Forty of these hold-downs are needed a year, four to a robot, two to each 16.5 kg battery. The battery has a ledge along the foot of each long side, 10.5 mm high and 5 mm wide, and measures 175 mm over the ledges. It stands in a tray on foam pads that are 6 mm thick when free and should end up squeezed to 4 mm. On each side, M6 threads under the tray lie 90 mm apart on a line 98 mm from the battery's middle. The hold-down must press on the ledge only, and come off from above when the battery is changed. Allow for bumps of 2 g upward, 160 N on each hold-down, and for rain and mud.

A short piece of flat bar, 110 × 25 × 20 mm, does this: sawn, then given a rebate and two holes from below. 6061-T6 is painted against battery acid and soil.

The rebate sets the squeeze. With the pads at 4 mm, the ledge's top is 4 + 10.5 = 14.5 mm above the tray, so the rebate is 14.5 mm high. The heel then lands on the tray just as the foam is right, and tightening further can't crush it.

From the screw line, the ledge begins at 10.5 mm and the battery's wall at 15.5 mm. The heel ends at 10 mm and the nose at 15 mm, which leaves 0.5 mm at both and covers 4.5 mm of ledge.

The nose is 5.5 mm thick. 160 N, 2.75 mm from its root, stresses it by less than 1 MPa. The 6.6 mm holes go straight through, for screws from above.

The part in CadQuery (millimetres):

```python
"""Battery clamp. Screws on y = 0, the battery toward +y; the rebate draws its ledge down into the pads."""

import cadquery as cq

SIDES = (-1, 1)
CLEAR = {3: 3.4, 4: 4.5, 5: 5.5, 6: 6.6, 8: 9, 10: 11}
BATTERY = (242, 175, 172)
LEDGE = (5, 10.5)
CLAMP, CLAMP_SCREWS = (110, 25, 20), (90, 196)
FOAM_SET = 4

CLAMP_HEEL = (CLAMP_SCREWS[1] - BATTERY[1]) / 2 - 0.5
CLAMP_EDGE, CLAMP_REBATE = CLAMP_HEEL + LEDGE[0], FOAM_SET + LEDGE[1]

rebate = (
    cq.Workplane("XY", origin=(0, CLAMP_HEEL, 0))
    .box(CLAMP[0], LEDGE[0], CLAMP_REBATE, centered=(True, False, False))
)

clamp = (
    cq.Workplane("XY", origin=(0, CLAMP_EDGE - CLAMP[1], 0))
    .box(*CLAMP, centered=(True, False, False))
    .cut(rebate)
    .faces("<Z")
    .workplane(origin=(0, 0, 0))
    .pushPoints([(s * CLAMP_SCREWS[0] / 2, 0) for s in SIDES])
    .hole(CLEAR[6])
)

result = clamp
```
